An inverter hangs on two steel hooks that reach through openings in the back of its sheet aluminium duct. Above each opening the duct needs a strong piece that rests on the hook. Heights are from the top of the hook's shelf, depths from the duct back's inner face.

- The hook is 60 mm wide and zinc coated. Its upturned tip begins at depth 15 and is 12 mm high.
- The opening's upper edge lies at height 1, so the thin sheet itself must not bear.
- Three M4 studs stand on the sheet at height 13, at −20, 0 and 20 mm from the hook's middle.
- The duct's top is at height 27.5.
- Each hook carries 796 N at worst.
- Rain and damp air; 8,000 a year.

The piece bears on a zinc-coated hook in the wet, so I take zinc-coated steel too: DX51D, 2 mm, blanked and folded once across the rolling direction.

It is an angle, 58 mm wide. The foot lies on the shelf and is 13 mm deep, which leaves 2 mm to the hook's tip. The leg is 25 mm high and ends 2.5 mm under the duct's top. Three 4.5 mm holes take the studs, so each passes about 265 N into the sheet.

The foot's flat runs from 4 to 13 mm. With the load in its middle, the lever to the leg is 7.5 mm and the moment 6.0 N·m. The weakest section is the row of holes, 44.5 mm of steel: 5,970 / 29.7 = 201 MPa. As foot and shelf bend, the contact moves toward the corner and the lever shrinks. DX51D has no guaranteed yield point, so a proof load has to confirm this.

The part in FreeCAD (millimetres):

```python
"""Hanging ear. y is the height above the hook's shelf, z the depth from the duct back's inner face."""

import math

import FreeCAD as App
import Part
from FreeCAD import Vector

SHEET = 2
CLEAR = {3: 3.4, 4: 4.5, 5: 5.5, 6: 6.6, 8: 8.4}  # clearance holes by thread
STUD_D = 4
EAR_W, EAR_H, EAR_FOOT, EAR_HOLES = 58, 25, 13, [(y, 13) for y in (-20, 0, 20)]


def bent(width, height, t, r):
    """The section of sheet t thick, bent to the inside radius r, in the YZ plane."""
    c = t + r  # centre of the bend, in y and z

    def on_bend(radius):
        d = c - radius * math.sqrt(0.5)
        return Vector(0, d, d)

    return Part.Face(Part.Wire([
        Part.makeLine(Vector(0, width, 0), Vector(0, c, 0)),
        Part.Arc(Vector(0, c, 0), on_bend(r + t), Vector(0, 0, c)).toShape(),
        Part.makeLine(Vector(0, 0, c), Vector(0, 0, height)),
        Part.makeLine(Vector(0, 0, height), Vector(0, t, height)),
        Part.makeLine(Vector(0, t, height), Vector(0, t, c)),
        Part.Arc(Vector(0, t, c), on_bend(r), Vector(0, c, t)).toShape(),
        Part.makeLine(Vector(0, c, t), Vector(0, width, t)),
        Part.makeLine(Vector(0, width, t), Vector(0, width, 0)),
    ]))


section = bent(EAR_H, EAR_FOOT, SHEET, SHEET)
ear = section.translated(Vector(-EAR_W / 2, 0, 0)).extrude(Vector(EAR_W, 0, 0))
for x, y in EAR_HOLES:
    ear = ear.cut(Part.makeCylinder(CLEAR[STUD_D] / 2, SHEET + 2, Vector(x, y, -1)))

result = ear
Part.show(result)
```
